- Half of the lower waist belt that closes an exoskeleton's corset; one half each side, the left being the right one turned upside down.
- Lies on the corset, whose plan is a rounded rectangle 304 wide and 222 deep with 80 mm corners. Datum: its centre, y forward; heights from the belt's middle.
- At the flank: the tongue of a 50 mm side-release buckle, with 4 mm rivets at y 23, heights ±12. The buckle's recess for the belt starts at y 14.
- At the front: a 48 mm wide adjusting tail is sewn on its outer face. Its steel loop stands at x 40 and reaches to about x 51. The tail runs through it and folds back, and its hooks hold on the belt's outer face and on the tail's own pile.
- Pull: 125 N, a quarter of a 500 N lift.
- Sweat, wiping and daily use.
- 200 a year.

A 50 mm buckle wants 50 mm webbing, and 2 mm thickness keeps it flat enough to wrap the 80 mm corner. Its outer face must be woven with pile, as the tail's hooks don't hold on plain webbing. At the rivet holes 125 N over (50 − 8.4) × 2 mm² gives 1.5 MPa. Between holes and end, where 5.9 mm is left, the rivets shear it with 125 / (4 × 5.9 × 2) = 2.6 MPa. Both are low for webbing with sealed ends, so strength doesn't set its size; the hardware does.

It starts at y 15, 1 mm inside the buckle's recess, and ends at x 56, 5 mm short of the loop, so that the loop can tilt freely. Round the corner that makes a strip about 159 mm long. All adjustment is left to the sewn tail.

Two 4.2 mm holes take the tongue's rivets, 8 mm from the end. They lie evenly about the belt's middle, so one pattern turned upside down serves the other side too. The strip is cut flat and hot, holes included, so that the yarns melt together and neither fray nor slip off the rivets. It takes its curve on the corset.

The model, in CadQuery:

```python
"""Lower belt."""

import cadquery as cq

CORSET_HALF = (152, 111)
CORSET_R = 80
BELT_WIDE = 50
BUCKLE_Y = 7
LOOP_X = 40
TONGUE_HOLES = [(16, 12), (16, -12)]


def band(half_x, half_y, r, thick):
    """The plan of a sheet that is bent round the body, from its outer sizes."""
    return (
        cq.Sketch()
        .rect(2 * half_x, 2 * half_y)
        .vertices()
        .fillet(r)
        .reset()
        .face(
            cq.Sketch()
            .rect(2 * (half_x - thick), 2 * (half_y - thick))
            .vertices()
            .fillet(r - thick)
            .reset(),
            mode="s",
        )
    )


WAIST_BELT = (CORSET_HALF[0] + 2, CORSET_HALF[1] + 2, CORSET_R + 2)
start_y = BUCKLE_Y + 8

corner = (
    cq.Workplane("XY")
    .box(160 - (LOOP_X + 16), 120 - start_y, BELT_WIDE, centered=(False, False, True))
    .translate((LOOP_X + 16, start_y, 0))
)
rivets = (
    cq.Workplane("YZ")
    .pushPoints([(BUCKLE_Y + y, z) for y, z in TONGUE_HOLES])
    .circle(4.2 / 2)
    .extrude(160)
)

result = (
    cq.Workplane("XY")
    .placeSketch(band(*WAIST_BELT, 2))
    .extrude(BELT_WIDE / 2, both=True)
    .intersect(corner)
    .cut(rivets)
)
```
